The thumb of a prosthetic hand swings on a 4 mm spindle held at both ends. You have the upper bearing's support.

Take the spindle's axis and the face toward the thumb as datum. A sintered bush sits there: 6 mm outside, 5 mm long, with an 8 mm flange lying on the face. The thumb's hub turns 1.15 mm away from that face.

The chassis is a flat 3 mm plate, parallel to the spindle, with its near side 15.5 mm from the axis. Its holes lie on a line 2.5 mm behind the face: two for M2 screws, 5.5 mm either side of the axis, and two reamed for 2 mm dowels, 2 mm either side. The dowels reach 3.2 mm beyond the plate.

A hard push on the thumb's tip loads the bush with 70 N in any direction across the spindle. The other bearing is 39 mm away on the same plate, and both must line up without fitting work. 120 a year.

Alignment matters here, not strength, so the bore and the foot are machined in one piece of 6061-T6, 5 mm thick to match the bush.

The bore is 6 mm, with a chamfer for pressing the bush in. Round it the eye has a 5 mm radius, so 2 mm of wall. With 70 N sideways, the 10 mm wide neck bends with less than 10 MPa. Below it the plate flares to a foot 16 mm wide, which resists tipping and gives room for the holes.

Screws alone would let the foot shift by their clearance, so two reamed dowel holes in the foot set the position and two M2 threads only clamp. The dowel holes have a step at 3.2 mm, so each dowel stops at its depth. All four lie at mid-thickness, which leaves 1.5 mm of metal either side of them. The profile is milled from plate, and the foot is drilled in a second setting.

The part in CadQuery (millimetres):

```python
"""Thumb flange."""

import cadquery as cq

LEAD_IN, FINE_EDGE = 0.3, 0.2
TAP_DRILL = {2: 1.6, 2.5: 2.05, 3: 2.5}
CARRIER_TOP = 15.5
THREAD_DEPTH = 3.8
HOLE_DEPTH = 4.7
SWING_BUSH_D = 6
FLANGE_T, FLANGE_R, FLANGE_FOOT, FLANGE_SCREW, FLANGE_DOWEL = 5, 5, 16, 5.5, 2
DOWEL_D = 2
DOWEL_DEPTH = 3.2
DOWEL_PILOT = (1.85, 3.9)


def turned(profile, x):
    """A profile of (radius, y) revolved about the axis of a hole in the foot."""
    return (
        cq.Workplane("XY", origin=(x, CARRIER_TOP, -FLANGE_T / 2))
        .polyline(profile)
        .close()
        .revolve(360, (0, 0, 0), (0, 1, 0))
    )


def tapped(size, x, thread=THREAD_DEPTH, depth=HOLE_DEPTH):
    """A blind tapped hole with its drill's point."""
    core = TAP_DRILL[size] / 2
    return turned([(0, 0), (size / 2, 0), (size / 2, -thread), (core, -thread), (core, -depth), (0, -depth - 0.6 * core)], x)


def dowel_hole(x):
    """Blind and reamed H7; the m6 dowel stops on the step that the reamer leaves."""
    r, (pilot, depth) = DOWEL_D / 2, DOWEL_PILOT
    return turned([(0, 0), (r + FINE_EDGE, 0), (r, -FINE_EDGE), (r, -DOWEL_DEPTH), (pilot / 2, -DOWEL_DEPTH), (pilot / 2, -depth), (0, -depth - 0.18 * pilot)], x)


def corners(y):
    """The upright edges at a level of the outline."""
    return cq.selectors.BoxSelector((-FLANGE_FOOT, y - 0.5, -FLANGE_T), (FLANGE_FOOT, y + 0.5, 0))


foot, half = CARRIER_TOP, FLANGE_FOOT / 2

flange = (
    cq.Workplane("XY")
    .polyline([(-FLANGE_R, -FLANGE_R), (FLANGE_R, -FLANGE_R), (FLANGE_R, 4), (half, 9),
        (half, foot), (-half, foot), (-half, 9), (-FLANGE_R, 4)])
    .close()
    .extrude(-FLANGE_T)
    .edges("|Z").edges(corners(-FLANGE_R)).fillet(FLANGE_R - 0.1)
    .edges("|Z").edges(corners(4)).fillet(4)
    .edges("|Z").edges(corners(9)).fillet(2)
)

# A bore with a lead-in chamfer at its mouth
flange = (
    flange.faces(">Z")
    .workplane(origin=(0, 0, 0))
    .cskHole(SWING_BUSH_D, SWING_BUSH_D + 2 * LEAD_IN, 90)
)

for x in (-FLANGE_SCREW, FLANGE_SCREW):
    flange = flange.cut(tapped(2, x))
for x in (-FLANGE_DOWEL, FLANGE_DOWEL):
    flange = flange.cut(dowel_hole(x))

result = flange
```
